- Carries a camera head sideways from the roll axis of a drone's gimbal, and lets the head be shifted for balance.
- x runs along the part; x = 0 is the roll axis.
- A hub grips it with two rings of 12 mm bore, each 8 wide, at x = -20 to -12 and 12 to 20.
- The head's arm grips it with one ring, also 12 mm bore, at x = -44 to -38.
- For trimming, it must slide at least 15 mm either way in the hub without leaving a ring.
- It is also the striker of the roll stop: a fixed post, 8 mm thick, lies parallel to the roll axis and 30 mm below it. Over the whole of that trim, the tube, or the head's arm on it, must meet the post on either side of the hub, by about 70 degrees of roll, before the leads wind up. The 40 degrees each way in which the head works must stay free.
- Load: 0.6 kg, centred near x = 0 and 104 mm in front. Landings double it to 11.8 N.
- Every gram turns with the roll motor.
- Outdoor use; 60 a year.

Since both clamps can grip a plain round anywhere, the simplest answer is a length of drawn tube. I saw it from 12 x 2 mm 6061, with no holes or flats to fix its position.

A landing twists it with 11.8 x 104 = 1.23 N m. The 8 mm bore leaves a torsional modulus of 272 mm³, so the shear stress is 4.5 MPa. Bending adds about as little.

It runs from x = -50 to 45. The left end stands 6 mm outside the arm's ring, so that ring is always full.

The right end stands 25 mm outside the hub. The tube can therefore slide 25 mm to the left before it starts to leave the outer ring. To the right, the head's arm meets the hub after 18 mm.

The roll stop sets the length of the right end. Its post meets the tube's side √(30² - 10²) = 28.3 mm from the roll axis, and 15 mm of trim to the left brings the end in to x = 30, which is still 1.7 mm beyond that. An end at x = 42 comes in to 27, which is 1.3 mm short: the post then catches only the sawn edge, and from 17 mm of trim it misses the tube, so the leads can wind up. The longer end is missed too, from 20 mm. Trim to the left must therefore stay within 15 mm, which leaves at least 10 mm of tube showing outside the hub.

On the left, trim to the right brings the head's arm over the post. After 15 mm its ring, 20 mm across, meets the post before the tube does, at arccos((10 + 4) / 30) = 62 degrees. That is still well beyond the working 40.

The part in build123d (millimetres):

```python
"""Cross tube."""

from build123d import *

TUBE_WALL = 1
CROSS_D, CROSS_WALL, CROSS_X = 12, 2, (-50, 45)  # the right end meets the roll stop even after 15 of trim to the left


def tube(d, start, end, holes=(), wall=TUBE_WALL):
    """Along x; holes are (x, diameter, side) in one wall, side -1 below and 1 above."""
    with BuildPart() as body:
        with BuildSketch(Plane.YZ.offset(start)):
            Circle(d / 2)
            Circle(d / 2 - wall, mode=Mode.SUBTRACT)
        extrude(amount=end - start)
        for x, hole, side in holes:
            with Locations((x, 0, side * d / 2)):
                Cylinder(hole / 2, d, mode=Mode.SUBTRACT)
    return body.part


result = tube(CROSS_D, *CROSS_X, wall=CROSS_WALL)
```
